A strap buckle has to be hung from each end of a padded shoulder strap. The datum is the buckle's fixed bar.

- The bar is 4 × 4 mm with rounded edges. The slot beside it is 27 mm long and 5 mm wide.
- The pad's face lies 3.5 mm behind the bar's middle plane and starts near the bar. The binding along its rim stands 0.5 mm proud of the face, and lies under the connection to about 15 mm from the bar.
- The connection is sewn to the pad with a 19 mm square of stitches, which starts no nearer than 20 mm to the bar so that the machine's foot clears the buckle.
- Pull: 103 N away from the pad, with the buckle free to tilt.
- Sweat, and washing at 30 °C.
- Four a harness, so 12,000 a year.

Webbing folded round the bar is the plain answer: it tilts freely and sews straight to the pad. The 27 mm slot takes 25 mm webbing with 1 mm to spare at each side. At 1 mm thick, its two legs carry 103 N on 50 mm², about 2 MPa, so strength does not decide the size.

Sewing decides the length. The stitches can start 20 mm from the bar and need 19 mm, so both legs run back 42 mm. The leg next to the pad lies flat on its face as far as the stitches go. Between 20 and 15 mm from the bar it steps 0.5 mm off the face, to pass over the binding. The other slants back from the far side of the bar to meet it at the end, and the stitches draw the two together.

Each piece is cut from the reel with a hot knife, which melts the ends so they cannot fray, and is then creased round the bar.

The model, in CadQuery:

```python
"""Adjuster tab. The buckle's bar lies along y through the origin; the pad lies toward -x, with its face at z = 3.5."""

from math import atan2, cos, pi, sin, sqrt
import cadquery as cq

CLOTH = 1
WEB = 25
LAYER_GAP = 0.04
ADJUSTER_TAB_L = 42


def belt(start, rounds, end, side=0):
    """A strap seen from its edge, from start round each (x, z, radius) to end; a positive radius turns left.

    Gives the points of the line that lies side to the left of the strap's middle: the start, three for each arc, the end.
    """
    stops, headings = [(*start, 0), *rounds, (*end, 0)], []
    for (x0, z0, r0), (x1, z1, r1) in zip(stops, stops[1:]):
        run = sqrt((x1 - x0) ** 2 + (z1 - z0) ** 2 - (r1 - r0) ** 2)
        headings.append(atan2(z1 - z0, x1 - x0) - atan2(r1 - r0, run))

    def point(stop, heading):
        x, z, r = stop
        return x + (r - side) * sin(heading), z - (r - side) * cos(heading)

    points = [point(stops[0], headings[0])]
    for stop, a, b in zip(rounds, headings, headings[1:]):
        turn = (b - a) % (2 * pi if stop[2] > 0 else -2 * pi)
        points += [point(stop, a), point(stop, a + turn / 2), point(stop, a + turn)]
    return points + [point(stops[-1], headings[-1])]


def trace(sketch, points):
    """Draw on from the first point, by lines and arcs in turn, to the last."""
    for a, middle, b in zip(points[1:-1:3], points[2:-1:3], points[3:-1:3]):
        sketch = sketch.lineTo(*a).threePointArc(middle, b)
    return sketch.lineTo(*points[-1])


def strap(course, width, t=CLOTH):
    left = belt(*course, side=t / 2)
    right = belt(*course, side=-t / 2)[::-1]
    outline = trace(cq.Workplane("XZ").moveTo(*left[0]), left)
    outline = trace(outline.lineTo(*right[0]), right)
    return outline.close().extrude(width / 2, both=True)


PLY = CLOTH + LAYER_GAP
ADJUSTER_WRAP = 2.9
ADJUSTER_TAB = ((-ADJUSTER_TAB_L, 3), [(-20, 0, -3), (-15, 5.5, 3), (0.55, -0.4, -ADJUSTER_WRAP)], (-ADJUSTER_TAB_L, 3 - PLY))

result = strap(ADJUSTER_TAB, WEB)
```
